- Clear front of an oil-filled dial thermometer on a motorcycle.
- Datum: the ledge in the housing on which it stops.
- Housing: a 35.4 mm counterbore, 0.8 mm deep; the ledge's inner edge is at 34.5 mm.
- Gasket: a 1 mm cord just inside the ledge, squeezed to 0.75 mm when the window is down.
- Bezel: a flat lip presses on the front, from 33 to 35 mm diameter.
- Pointer shaft: its end stands 1.4 mm behind the datum and must not be touched.
- Loads: a thumb with 80 N from the front; 95 N of fluid pressure from behind.
- Silicone oil inside at up to 140 °C, the heat at which it presses with the 95 N; rain and knocks outside. Cheap to make.
- Room in front of the datum: 4 mm.
- 10,000 a year.

The thumb decides the thickness. The window is a 2 mm disc of chemically toughened glass (E about 70 GPa). Simply supported at 34.5 mm, it bows only 0.03 mm under 80 N; 80 N spread over a 10 mm circle stresses it to about 24 MPa, and toughened glass bears 100 MPa or so. At 1 mm thick the stress would be about 95 MPa, with next to nothing left for knocks.

The heat decides the material. Cellulose acetate takes knocks without shattering and is cut from clear sheet on a steel-rule die, which is cheaper than a ground glass disc. But it is good only to 93 °C, 47 °C short of the fill's 140 °C: it would soften, creep under the lip and let hot oil out. Glass stays hard at that heat, and is worth its higher price. It is toughened chemically, like a watch glass, because a disc this small and thin is hard to toughen by quenching. But unlike acetate it can shatter, and its toughened skin is only about 0.01 mm deep, so knocks, and cold water on the hot glass, must be tried on glasses crimped into their housings, scratched ones among them, before the glass is settled.

The disc is 35.1 mm across. The 0.15 mm a side in the counterbore centres it, and glass expands less than aluminium, so it doesn't bind there when hot. The glass's edge is ground before toughening, with a 0.1 mm arris on both rims against chips, but needs no polish, because the bezel's lip hides it. The arris is this small because the disc overlaps the ledge by only 0.3 mm a side: 0.2 mm is left to stand on, and still 0.05 mm on the far side when the disc lies against the counterbore's wall. Both faces stay plain and flat: one seals on the gasket, and the other carries the lip.

CAD program (CadQuery, mm):

```python
"""Window, of chemically toughened glass."""

import cadquery as cq

WINDOW_D, WINDOW_T = 35.1, 2
ARRIS = 0.1  # ground on both rims before toughening; at 0.15 a disc against the counterbore's wall would have no ledge left on the far side

window = cq.Workplane("XY").circle(WINDOW_D / 2).extrude(WINDOW_T)
window = window.edges("%CIRCLE").chamfer(ARRIS)

result = window
```
